Job: the cover of a satellite's reaction wheel. It keeps air in and dust out, so in orbit it holds 1 bar against vacuum. Three are needed a year.

Zero is the wheel's mounting face. The base has a flange 203 mm across with its top at 26 mm, and above it a spigot of 171.8 mm up to 35. A groove in the spigot, 168.7 mm at its bottom and from 30 to 32.7 high, holds a 2 mm rubber ring that must seal on the cover. Twelve screws stand on radius 95.25: M4 at 0, 60 and so on, M3 halfway between them. The M4 ones also hold the wheel to the craft.

Inside, a flywheel 168 mm across turns at up to 4,300 rpm. Its rim ends at 81 mm and its screw heads at 85.

A round, closed shell without a seam can't leak at a joint, and spinning makes it over one former. The sheet is 5052-H32, 1.9 mm thick.

The pressure sets that thickness. Taken as a clamped disc of 86 mm radius, the top sees 0.75 x 0.1 MPa x 86² / 1.9² = 154 MPa at its edge; the sheet yields at about 190. A 12 mm bend joins top and side. The air lifts the can with 2.3 kN, under 200 N for each of the twelve screws.

The inside is 172 mm wide. That squeezes the rubber ring from 2 to 1.65 mm and leaves the flywheel 2 mm all round. At the foot the sheet bends outward into a 203 mm flange. The bend ends just below the groove, so it leads the ring in and the ring seals on the straight wall.

The top stands at 102 mm, which leaves 15 mm over the screw heads.

The part in CadQuery (millimetres):

```python
"""Wheel can."""

import math
import cadquery as cq

WHEEL_D, WHEEL_H, WHEEL_FLANGE, WHEEL_BOLT_R, WHEEL_CAN, CAN_T = 203, 102, 26, 95.25, 172, 1.9
CLEARANCE = {3: 3.4, 4: 4.5, 5: 5.5, 6: 6.6, 8: 9}


def polar(r, angle):
    return r * math.cos(math.radians(angle)), r * math.sin(math.radians(angle))


def circle_of(r, count, start=0):
    return [polar(r, start + 360 * k / count) for k in range(count)]


WHEEL_BOLTS = circle_of(WHEEL_BOLT_R, 6)
CAN_SCREWS = circle_of(WHEEL_BOLT_R, 6, 30)
TOP_BEND, FLANGE_BEND = 12, 3  # radii at the middle of the sheet


def make_wheel_can():
    inner, outer = WHEEL_CAN / 2, WHEEL_CAN / 2 + CAN_T
    flange_top, underside = WHEEL_FLANGE + CAN_T, WHEEL_H - CAN_T
    top_in, top_out = TOP_BEND - CAN_T / 2, TOP_BEND + CAN_T / 2
    flange_in, flange_out = FLANGE_BEND - CAN_T / 2, FLANGE_BEND + CAN_T / 2

    can = (
        cq.Workplane("XZ")
        # outside of the sheet, from the top centre to the rim
        .moveTo(0, WHEEL_H)
        .lineTo(outer - top_out, WHEEL_H)
        .tangentArcPoint((outer, WHEEL_H - top_out), relative=False)
        .lineTo(outer, flange_top + flange_in)
        .tangentArcPoint((outer + flange_in, flange_top), relative=False)
        .lineTo(WHEEL_D / 2, flange_top)
        # and back along the inside
        .lineTo(WHEEL_D / 2, WHEEL_FLANGE)
        .lineTo(inner + flange_out, WHEEL_FLANGE)
        .tangentArcPoint((inner, WHEEL_FLANGE + flange_out), relative=False)
        .lineTo(inner, underside - top_in)
        .tangentArcPoint((inner - top_in, underside), relative=False)
        .lineTo(0, underside)
        .close()
        .revolve(360, (0, 0, 0), (0, 1, 0))
    )
    for spots, m in ((WHEEL_BOLTS, 4), (CAN_SCREWS, 3)):
        holes = (
            cq.Workplane("XY", origin=(0, 0, WHEEL_FLANGE))
            .pushPoints(spots)
            .circle(CLEARANCE[m] / 2)
            .extrude(CAN_T)
        )
        can = can.cut(holes)
    return can


result = make_wheel_can()
```
